We need the loose lower jaw of a hose clamp under a washing drone. The operator opens it by hand to change the hose. Put zero at the hose's centre; the hose is 10 mm across and under 200 bar. The fixed upper jaw is 14 mm long along the hose and has a flat face 0.75 mm above zero, reaching from 23 mm on one side, call it minus, to 14 mm on the other, with a half groove for the hose.

An M4 bolt hangs down from it at -9 mm and ends 21 mm below zero. A wing nut on it pulls with about 300 N and needs 5 mm of thread. More of that force should reach the hose than is lost elsewhere. The hose pulls down with 45 N. It's always wet. Order quantity, 50 a year.

With the bolt beside the hose, the jaw works as a lever, and the place where its other end bears decides the grip. I put a heel 3 mm wide at the far end. As the jaw tilts up to the hose, it bears on the heel's inner edge, 11 mm from the bolt, while the hose is only 9 mm away. The hose then gets 11 / 20 = 55% of the nut's pull, about 165 N.

Except at the heel, the jaw stays 1.5 mm below the upper one. That gap lets it tilt, take up the 0.2 mm of play in its 10.2 mm groove and squeeze the hose before the faces meet.

The jaw ends 11 mm below zero, which leaves 10 mm of bolt for the nut. At the bolt hole 9.5 x 10.25 mm of PA12 carry 1.5 N·m at about 9 MPa. It is printed, 14 mm long like its partner, with rounded lower corners for the hand.

The model, in CadQuery:

```python
"""Saddle cap. Bears on its heel, further from the bolt than the hose is, so that over half of the wing nut's force squeezes the hose.
The hose runs along y, with its centre at x = -8, z = 221; z is up."""

import cadquery as cq

CLEAR = {2: 2.2, 2.2: 2.6, 2.9: 3.4, 3: 3.4, 4: 4.5, 5: 5.5, 6: 6.6}
HOSE_D = 10
BLOCK_BOLTS = (-159, -112)
SADDLE_AT = (-8, sum(BLOCK_BOLTS) / 2, 221)
SADDLE_BOLT_X = -17
SADDLE_X = (-31, 6)
SADDLE_W = 14
SADDLE_JAW = 11
SADDLE_GAP = 1.5
SADDLE_HEEL = 3

near, toe, face, bottom = SADDLE_X[0], SADDLE_AT[0] + 9, SADDLE_AT[2] - SADDLE_GAP / 2, SADDLE_AT[2] - SADDLE_JAW

outline = [
    (near, bottom),
    (toe, bottom),
    (toe, face),
    (near + SADDLE_HEEL, face),
    (near + SADDLE_HEEL, face + SADDLE_GAP),
    (near, face + SADDLE_GAP),
]

groove = (
    cq.Workplane("XZ")
    .center(SADDLE_AT[0], SADDLE_AT[2])
    .circle((HOSE_D + 0.2) / 2)
    .extrude(SADDLE_W / 2, both=True)
)

bolt_hole = (
    cq.Workplane("XY", origin=(SADDLE_BOLT_X, 0, bottom))
    .circle(CLEAR[4] / 2)
    .extrude(SADDLE_JAW + SADDLE_GAP)
)

result = (
    cq.Workplane("XZ")
    .polyline(outline)
    .close()
    .extrude(SADDLE_W / 2, both=True)
    .faces("<Z")
    .edges("<X")
    .fillet(1.5)
    .faces("<Z")
    .edges(">X")
    .fillet(7)
    .cut(groove)
    .cut(bolt_hole)
)
```
